Four leads leave a hosed-down servo motor upward, and this part forms the well in which epoxy seals their solder joints. Heights count from a flat pad on the stator body, 23.4 mm wide and reaching 6.5 mm ahead of the leads' line and 5.2 mm behind it: a locating block of about 14.8 x 5.1 mm rises to 1.2 mm, the terminals to 5 mm, and the 2.3 mm leads stand at 4 mm pitch. A rubber grommet must rest at 10.6 mm, pressed down by a cap that measures 17 x 7.8 mm inside, starts at 3.5 mm and has three 2.4 mm wide windows in each long side, at 6 mm pitch, with their lower edges at 8.7 mm; 30,000 sets are built a year.

Epoxy needs a mould that can stay on, so the base is an open tube on a foot, injection moulded in glass-filled PBT. The foot is 23.4 x 11.2 mm and 1.2 mm thick, and gives about 180 mm² for bonding to the pad. The well drops over the locating block with 0.15 mm of play, which centres it on the leads.

At its top the well is 15.1 x 5.4 mm: the outer leads clear its ends by (15.1 − 12 − 2.3) / 2 = 0.4 mm. It narrows downward by 0.5° a side, so the core pulls out upward. The neck round it has walls of 0.8 to 1.2 mm, fits inside the cap, and ends at 10.6 mm as a level rim for the grommet.

Three barbs on each long side stand out 0.5 mm. They slope on top, so the cap slides down over them, and are flat below, so they hold its window edges against the push of the squeezed rubber.

The part in build123d (millimetres):

```python
"""Outlet base, built upright: z is the height over the motor shaft's axis, so the pad lies at z = 41.

The leads' line is at y = 0, and -y looks ahead. Names in _Y are heights over the axis, those in _Z places along it.
"""

from functools import cache
from build123d import *

BODY_DRAFT = 0.5
OUTLET_Z = -58.8
PAD_Y, PLATE_W, PLATE_L, PLATE_Y, PLATE_Z = 41, 23.4, 11.2, 42.2, -57.9
CAP_W = 19
CAP_L = 9.8
CAP_WALL = 1
NECK_Y = 51.6
BARB_Y = 49.7
BARB_PITCH = 6
WELL_W, WELL_L = 15.1, 5.4
UP = (Align.CENTER, Align.CENTER, Align.MIN)
CUT = Mode.SUBTRACT


def well(top=NECK_Y, play=0):
    """The room in the outlet's neck, open to the stator."""
    with BuildPart() as room:
        with BuildSketch(Plane.XY.offset(NECK_Y)):
            RectangleRounded(WELL_W - play, WELL_L - play, 0.5)
        extrude(amount=PAD_Y - NECK_Y, taper=BODY_DRAFT)
        split(bisect_by=Plane.XY.offset(top), keep=Keep.BOTTOM)
    return room.part


@cache
def make_outlet_base():
    w, l = CAP_W - 2 * CAP_WALL - 0.2, CAP_L - 2 * CAP_WALL - 0.2
    with BuildPart() as base:
        with Locations((0, OUTLET_Z - PLATE_Z, PAD_Y)):
            Box(PLATE_W, PLATE_L, PLATE_Y - PAD_Y, align=UP)
        with BuildSketch(Plane.XY.offset(PLATE_Y)):
            RectangleRounded(w + 0.05, l + 0.05, 0.6)
        extrude(amount=NECK_Y - PLATE_Y, taper=BODY_DRAFT)
        add(well(), mode=CUT)
        with BuildSketch(Plane.YZ):
            Polygon((l / 2 - 0.3, BARB_Y), (l / 2 + 0.45, BARB_Y), (l / 2 + 0.45, BARB_Y + 0.2), (l / 2 - 0.3, BARB_Y + 1.5), align=None)
            mirror(about=Plane.YZ)
        barbs = extrude(amount=0.9, both=True, mode=Mode.PRIVATE)
        with GridLocations(BARB_PITCH, 0, 3, 1):
            add(barbs)
    return base.part


result = make_outlet_base()
```
